Cable clips on a robot arm often have to stand clear of the casting, so that the cables run free of its edges. One bracket is to serve six places on the arm.

- Casting or plate: a flat face with two M4 threads, 14 mm apart. A key must reach the screws from straight above.
- Clip: cushioned loop for bundles of 4 to 18 mm, held by one M5 bolt with a nut. The bolt lies parallel to the face, 44 mm above it, and the clip's seat is 32 mm from the line through the two threads. At one of the six places, on the forearm, the bracket is turned over: the foot's upper side lies on the face, the upright passes in through a window, and the bolt is 41 mm behind the face.
- Load: tugs of about 50 N from the moving cables, in any direction.
- Bare hands and cables touch it; some dust and grease.
- 12,000 a year, six to an arm.

An angle of sheet steel does this with one bend. I cut it by laser from 3 mm S235, tumble the blank, bend it and zinc-plate it. At 12,000 a year that needs no press tool.

The foot is 40 mm long and the upright 54 mm high, both 26 mm wide. The two 4.5 mm holes in the foot are 32 mm from the upright's back, so a key comes straight down past the clip and its nut. Being 14 mm apart, they stop the bracket from turning on its face.

A 5.5 mm hole in the upright, 44 mm up, takes the clip's bolt. A 50 N tug there bends the foot of the upright with about 50 × 41 = 2050 N mm. On a 26 × 3 mm section that is 53 MPa. The foot bears more at its screws: a tug that slants up and toward them has a lever of 53 mm, so it bends the foot there with 2660 N mm. The two holes leave 17 × 3 mm, which makes 104 MPa, still well below the yield of 235 MPa. The inside of the bend has a 3 mm radius, equal to the thickness, so it doesn't crack. The free corners are rounded by 4 mm for hands and cable sleeves. The laser leaves the edges of the sheet sharp enough to cut fingers and chafe sleeves, so the blanks are tumbled before they are bent, until every edge is broken by at least 0.3 mm. The program draws this as a chamfer round both sides of the sheet, but not at the holes. At 0.3 mm it adds less than 3% to the stresses above.

CAD program (CadQuery, mm):

```python
"""Clip bracket."""

import cadquery as cq

BREAK = 0.3  # the sheet's cut edges are broken by this much; at the holes it is not drawn
CLEAR = {3: 3.4, 4: 4.5, 5: 5.5, 6: 6.6, 8: 9, 10: 11, 12: 13.5, 16: 18}

BRACKET_W, BRACKET_T, BRACKET_FOOT, BRACKET_H, BRACKET_CLIP = 26, 3, 40, 54, 44  # clip bracket
BRACKET_HOLES = [(32, -7), (32, 7)]

t = BRACKET_T
bracket = (
    cq.Workplane("XZ")
    .polyline([(0, 0), (BRACKET_FOOT, 0), (BRACKET_FOOT, t), (t, t), (t, BRACKET_H), (0, BRACKET_H)])
    .close()
    .extrude(BRACKET_W / 2, both=True)
)
bracket = bracket.edges(cq.selectors.NearestToPointSelector((0, 0, 0))).fillet(2 * t)
bracket = bracket.edges(cq.selectors.NearestToPointSelector((t, 0, t))).fillet(t)
bracket = bracket.edges("(|Z and >X) or (|X and >Z)").fillet(4)
bracket = bracket.edges("|Y and >X").chamfer(BREAK)  # from the foot's end it runs on round both sides of the sheet

bracket = (
    bracket.copyWorkplane(cq.Workplane("XY", origin=(0, 0, t)))
    .pushPoints(BRACKET_HOLES)
    .hole(CLEAR[4])
    .copyWorkplane(cq.Workplane("YZ", origin=(t, 0, 0)))
    .pushPoints([(0, BRACKET_CLIP)])
    .hole(CLEAR[5], t + 1)
)

result = bracket
```
